The shaft carries a label printer's 14 mm rubber-covered feed roller; positions are from the roller's middle, gear end positive. Two fixed bushings with 5.0 mm bores span 56.35 to 64.95 mm on either side, supported at 59 mm, and take end thrust; the rubber, bonded on between ±55.75 mm, is later turned true on the shaft; and the gear, which must have no free play, sits from 67.15 to 72.65 mm with a 4.92 mm D-bore, its flat 1.60 mm from the axis, and a barb at 71.45 mm whose 0.3 mm wide crest lies 2.15 mm from the axis between 45° flanks. It may bend 0.1 mm under 23 N spread over the middle 104 mm, carries 0.1 N m, runs ungreased, weighs 35 g at most, and is needed 100,000 times a year.

Bending and mass together set the core. At 6 mm in 303 stainless steel it bends 0.045 mm and the shaft weighs 29 g. At 4.9 mm throughout it would bend 0.10 mm, and a 7 mm core would weigh 38 g.

The core is bright bar left at its own size. Only the ends are turned, to 4.9 mm, for 0.1 mm of play in the bushings. The shoulders stand at ±56.25 mm, 0.5 mm clear of the rubber, and are undercut 0.25 mm so that the bushings seat fully on steel.

A flat milled 1.62 mm from the axis makes the shaft 4.07 mm across, 0.01 mm tight in the gear's D. It starts at 67.15 mm, where its end stops the gear, and runs out at the shaft's end, so one straight pass cuts it. The barb's groove is 4.3 mm in diameter at its floor, with 45° flanks that let the gear be pulled off. A 60° centre hole in the plain end supports the shaft while the rubber is turned.

CAD program (FreeCAD, mm):

```python
"""Shaft."""

import math
import FreeCAD as App
import Part
from FreeCAD import Vector

COVER_L = 111.5
GEAR_W = 5
HUB_SINK = 0.5
HUB_TOP = GEAR_W + 1  # the hub stands out of the outer face
BORE_FLAT_Y = 1.6
BARB_Z = 4.8
BARB_H = 0.3
BARB_LAND = 0.3
BORE = 5
SEAT_L = 4.4
LEVER_W = 4.2
SLEEVE_L = SEAT_L + LEVER_W
CORE_D = 6
RUNNING_PLAY, END_PLAY = 0.1, 0.1  # in each bushing
SHOULDER_OUT = 0.5  # the bushings bear on steel, clear of the rubber
RELIEF_R, RELIEF_FLOOR, RELIEF_L = 0.25, 0.5, 1  # undercut: the whole shoulder takes the end thrust
SHAFT_CHAMFER = 0.4
CENTRE_D, CENTRE_ANGLE = 2, 60  # in the plain end, to dress the cover on
FLAT_GRIP = 0.02
FLAT_Y = BORE_FLAT_Y + FLAT_GRIP  # drive flat, from the axis
GROOVE_FLOOR = BARB_LAND + 0.1  # the groove for the gear's barb; both have flanks at 45 degrees
GEAR_GAP = 1.7  # from the bushing to the gear's rim, which reaches HUB_SINK further in than its hub
JOURNAL_D = BORE - RUNNING_PLAY
SHOULDER_Z = COVER_L / 2 + SHOULDER_OUT
BUSHING_Z = SHOULDER_Z + END_PLAY
GEAR_Z = BUSHING_Z + SLEEVE_L + GEAR_GAP
FLAT_Z = GEAR_Z + HUB_SINK
GROOVE_Z, GROOVE_D = GEAR_Z + BARB_Z, JOURNAL_D - 2 * BARB_H
GEAR_END = GEAR_Z + HUB_TOP
PLAIN_END = -SHOULDER_Z - SLEEVE_L
CENTRE_DEPTH = CENTRE_D / 2 / math.tan(math.radians(CENTRE_ANGLE / 2))

r = JOURNAL_D / 2
plain_side = [
    # the centre hole and the plain end
    Vector(0, 0, PLAIN_END + CENTRE_DEPTH),
    Vector(CENTRE_D / 2, 0, PLAIN_END),
    Vector(r - SHAFT_CHAMFER, 0, PLAIN_END),
    Vector(r, 0, PLAIN_END + SHAFT_CHAMFER),
    # the core, with an undercut at each shoulder
    Vector(r, 0, -SHOULDER_Z - RELIEF_L),
    Vector(r - RELIEF_R, 0, -SHOULDER_Z - RELIEF_FLOOR),
    Vector(r - RELIEF_R, 0, -SHOULDER_Z - RELIEF_R),
]
core = [
    Vector(r, 0, -SHOULDER_Z),
    Vector(CORE_D / 2, 0, -SHOULDER_Z),
    Vector(CORE_D / 2, 0, SHOULDER_Z),
    Vector(r, 0, SHOULDER_Z),
]
gear_side = [
    Vector(r - RELIEF_R, 0, SHOULDER_Z + RELIEF_R),
    Vector(r - RELIEF_R, 0, SHOULDER_Z + RELIEF_FLOOR),
    Vector(r, 0, SHOULDER_Z + RELIEF_L),
    # the groove for the gear's barb
    Vector(r, 0, GROOVE_Z - GROOVE_FLOOR / 2 - BARB_H),
    Vector(GROOVE_D / 2, 0, GROOVE_Z - GROOVE_FLOOR / 2),
    Vector(GROOVE_D / 2, 0, GROOVE_Z + GROOVE_FLOOR / 2),
    Vector(r, 0, GROOVE_Z + GROOVE_FLOOR / 2 + BARB_H),
    # the gear end
    Vector(r, 0, GEAR_END - SHAFT_CHAMFER),
    Vector(r - SHAFT_CHAMFER, 0, GEAR_END),
    Vector(0, 0, GEAR_END),
    plain_side[0],
]

# the undercut arcs are quarter circles, centred RELIEF_R outside each shoulder
mid = RELIEF_R * math.sqrt(0.5)
plain_arc = Part.Arc(
    plain_side[-1], Vector(r - mid, 0, -SHOULDER_Z - RELIEF_R + mid), core[0]
)
gear_arc = Part.Arc(
    core[-1], Vector(r - mid, 0, SHOULDER_Z + RELIEF_R - mid), gear_side[0]
)

profile = Part.Wire(
    Part.makePolygon(plain_side).Edges
    + [plain_arc.toShape()]
    + Part.makePolygon(core).Edges
    + [gear_arc.toShape()]
    + Part.makePolygon(gear_side).Edges
)
shaft = Part.Face(profile).revolve(Vector(0, 0, 0), Vector(0, 0, 1), 360)

# the drive flat
flat = Part.makeBox(CORE_D, CORE_D, HUB_TOP, Vector(-CORE_D / 2, FLAT_Y, FLAT_Z))

result = shaft.cut(flat)
Part.show(result)
```
